Vacuum body of a mass spectrometer, at most 9 kg, 500 a year. Three pressures, from 3 mbar to high vacuum, lie along one ion axis. Distances run back from the front face, heights from the axis.

- Inlet housing: spigot 63.9, four M5 on radius 41.5.
- Optics barrel: 39.9 across, from 35 to 123 back; flange 62 across in front of it, two M4 on radius 26. It must part the stages.
- Filter: two supports 64 wide, at 150 and 300 back, standing 32 below the axis, M4 screws reaching 10 below their feet.
- Detector: at 347 back, same floor. Its screen stands in front of it on two M4 screws, 319.5 back and 26 either side.
- Pump underneath, face 48 below: inlets 76 across at 225 back and 40 across at 72; M6 screws 62 either side at 47, 160 and 273.
- Lid: 363 × 144, face 42 above, M5 screws 62 either side.
- First-stage exhaust: M22 × 1.5 in the rear face, 56 to the right.
- Nine M16 gauges and feedthroughs and one M16 screw plug, 10 mm threads.
- Deck: 2 mm sheet under the pump's face, carries the body on M5 screws 60 either side at 15 and 375 back.
- Thermistor: M4 in the left side, 101 back and 20 below.

Everything must lie true to one axis and hold vacuum, so I mill it from a single block of 6061: no welds to leak or warp. The block is 395 × 144 × 90 mm and weighs about 7.7 kg finished. Stainless steel would be some 23 kg.

Two pockets, 80 mm wide with 12 mm corner radii for a long cutter, hold the filter with the detector, and the middle stage. Walls of 10 and 12 mm remain between the stages. A 40 mm bore runs through both, and the barrel fills it.

The floor is 16 mm thick, so the filter's threads end blind with 3.2 mm left under the drill.

The side walls are 32 mm. They take the M16 threads with their ring seats. In the right wall there is also room for a gun-drilled 14 mm gallery, with 9 mm of metal on each side. It carries the first stage's gas to the rear port. A cross hole from the right side joins it to the front bore.

The part in CadQuery (millimetres):

```python
"""Manifold. x runs forward and the front face lies at x = 185, so a spot d back is at x = 185 - d.
y runs to the right; y = 0 and z = 0 are the ion axis."""

import cadquery as cq

PITCH = {2.5: 0.45, 3: 0.5, 4: 0.7, 5: 0.8, 6: 1, 8: 1.25, 10: 1, 16: 1.5, 22: 1.5, 30: 1.5}
AXIS_Z = 303  # the ion axis's height above the bench, as DECK_Z is the deck's


def top(z, points):
    """Spots at height z that look up."""
    return cq.Workplane("XY", origin=(0, 0, z)).pushPoints(points)


def bottom(z, points):
    """Spots at height z that look down."""
    return cq.Workplane(cq.Plane((0, 0, z), (1, 0, 0), (0, 0, -1))).pushPoints([(x, -y) for x, y in points])


def left(points):
    """Spots (x, z) on the left side."""
    return cq.Workplane("XZ", origin=(0, -MAN_W / 2, 0)).pushPoints(points)


def axial(x):
    return cq.Workplane("YZ", origin=(x, 0, 0))


def bolt_circle(x, radius, count, start=45):
    return axial(x).polarArray(radius, start, 360, count)


SKIN = 1
DECK_T = 2
DECK_Z = 255
MAN_REAR, MAN_FRONT, MAN_W, MAN_TOP, MAN_LOW = -210, 185, 144, 42, DECK_Z - AXIS_Z
POCKET_W, POCKET_R, FLOOR = 80, 12, -32
POCKETS = [(-195, 78), (88, 138)]  # analyzer, second stage
STAGE_X, STAGE_D, STAGE_PORT_X = 150, 64, 168  # first stage
PUMP_PORTS = [(-40, 76, 85), (113, 40, 50)]  # x, bore, seal circle; the rings are stretched into their grooves
GROOVE_W, GROOVE_D, SEAT_W, SEAT_D = 4, 2.4, 5, 1.6  # for cords of 3 and 2
LID_X = -28.5
LID_T = 10
LID_SEAL = (346, 94, 19)
GALLERY_Y, GALLERY_D = 56, 14
PORT = 16
PORT_L = 10
STUB_THREAD = 22
TURBO_X = 25
TURBO_T = 12
LID_SCREWS = cq.Workplane("XY", origin=(LID_X, 0, MAN_TOP + LID_T)).rarray(105, 124, 4, 2)
TURBO_SCREWS = bottom(MAN_LOW - TURBO_T, [(TURBO_X + x, y) for x in (-113, 0, 113) for y in (-62, 62)])
DECK_SCREWS = bottom(MAN_LOW - DECK_T, [(x, y) for x in (-190, 170) for y in (-60, 60)])
STUB = cq.Workplane("ZY", origin=(MAN_REAR, GALLERY_Y, 0))
BARREL_D = 40
BARREL_FLANGE = 4
SUPPORT_T = 6
SUPPORT_X = 110
OCTO_MID = SUPPORT_X + SUPPORT_T / 2
SKIMMER_X = STAGE_X + BARREL_FLANGE
BARREL_SCREWS = bolt_circle(SKIMMER_X, 26, 2)
QUAD_X = -40
SADDLES = [QUAD_X - 75, QUAD_X + 75]
SADDLE_TOP = 28
SADDLE_SCREWS = top(SADDLE_TOP, [(x, y) for x in SADDLES for y in (-25.5, 25.5)])
DETECTOR_X = -162
HORN_Y = 22
BRACKET_TOP = 11
BRACKET_SCREWS = top(BRACKET_TOP, [(DETECTOR_X + x, HORN_Y) for x in (-12, 12)])
SCREEN_X = -143.5
SCREEN_SCREWS = top(FLOOR + SKIN, [(SCREEN_X + 9, y) for y in (-26, 26)])
FEEDTHROUGHS = left([(STAGE_PORT_X, 0), (OCTO_MID, 0), (56, 24)])
HV_PORTS = left([(QUAD_X, -14), (QUAD_X, 14), (DETECTOR_X, 27)])  # each RF phase, multiplier
SIGNAL_PORT = cq.Workplane("ZY", origin=(MAN_REAR, 18, 24))
THERMISTOR = left([(84, -20)])  # the mass scale is corrected for the manifold's warmth
DYNODE_PORT = left([(DETECTOR_X, 0)])
PLUG_PORT = cq.Workplane("ZX", origin=(STAGE_PORT_X, MAN_W / 2, 0))
PIRANI = top(MAN_TOP, [(STAGE_PORT_X, 0)])
PORTS = [FEEDTHROUGHS, HV_PORTS, DYNODE_PORT, SIGNAL_PORT, PLUG_PORT, PIRANI]
HOUSING_FLANGE = 10
HOUSING_SCREWS = bolt_circle(MAN_FRONT + HOUSING_FLANGE, 41.5, 4)


def slab(w, h, r, low, high, x):
    """A block with rounded upright edges."""
    return (
        cq.Workplane("XY", origin=(x, 0, low))
        .rect(w, h)
        .extrude(high - low)
        .edges("|Z")
        .fillet(r)
    )


def holes(body, spots, d, depth):
    return body.cut(spots.circle(d / 2).extrude(-depth))


def tapped(body, spots, d, screw):
    """Blind threads for screws of that length: two pitches of spare thread, two more of core hole."""
    body = holes(body, spots, d, screw + 2 * PITCH[d])
    return holes(body, spots, d - PITCH[d], screw + 4 * PITCH[d])


def sealed_ports(body, spots, d, depth):
    """Threaded ports with a seat for an O-ring under the fitting's head."""
    body = holes(body, spots, d + SEAT_W, SEAT_D)
    body = holes(body, spots, d, PORT_L + 2.5)
    return holes(body, spots, d - PITCH[d], depth)


body = (
    cq.Workplane("XY", origin=((MAN_FRONT + MAN_REAR) / 2, 0, MAN_LOW))
    .rect(MAN_FRONT - MAN_REAR, MAN_W)
    .extrude(MAN_TOP - MAN_LOW)
)
for low, high in POCKETS:
    body = body.cut(slab(high - low, POCKET_W, POCKET_R, FLOOR, MAN_TOP, (low + high) / 2))

w, h, r = LID_SEAL
groove = slab(w + GROOVE_W, h + GROOVE_W, r + GROOVE_W / 2, MAN_TOP - GROOVE_D, MAN_TOP, LID_X).cut(
    slab(w - GROOVE_W, h - GROOVE_W, r - GROOVE_W / 2, MAN_TOP - GROOVE_D, MAN_TOP, LID_X)
)
body = body.cut(groove)

for x, bore, seal in PUMP_PORTS:
    port = cq.Workplane("XY", origin=(x, 0, MAN_LOW))
    body = body.cut(port.circle(bore / 2).extrude(FLOOR - MAN_LOW))
    body = body.cut(port.circle((seal + GROOVE_W) / 2).circle((seal - GROOVE_W) / 2).extrude(GROOVE_D))

for x, d, depth in ((MAN_FRONT, STAGE_D, MAN_FRONT - STAGE_X), (STAGE_X, BARREL_D, 75)):
    body = holes(body, axial(x), d, depth)
    body = holes(body, axial(x), d + SEAT_W, SEAT_D)

for spots in PORTS:
    body = sealed_ports(body, spots, PORT, 44)
body = sealed_ports(body, STUB, STUB_THREAD, 16)
body = holes(body, STUB, GALLERY_D, STAGE_PORT_X - MAN_REAR)

for spots, d, screw in (
    (LID_SCREWS, 5, 20),
    (HOUSING_SCREWS, 5, 20),
    (DECK_SCREWS, 5, 12),
    (TURBO_SCREWS, 6, 25),
    (BARREL_SCREWS, 4, 10),
    (SADDLE_SCREWS, 4, 70),
    (BRACKET_SCREWS, 4, 50),
    (SCREEN_SCREWS, 4, 8),
    (THERMISTOR, 4, 8),
):
    body = tapped(body, spots, d, screw)

result = body
```
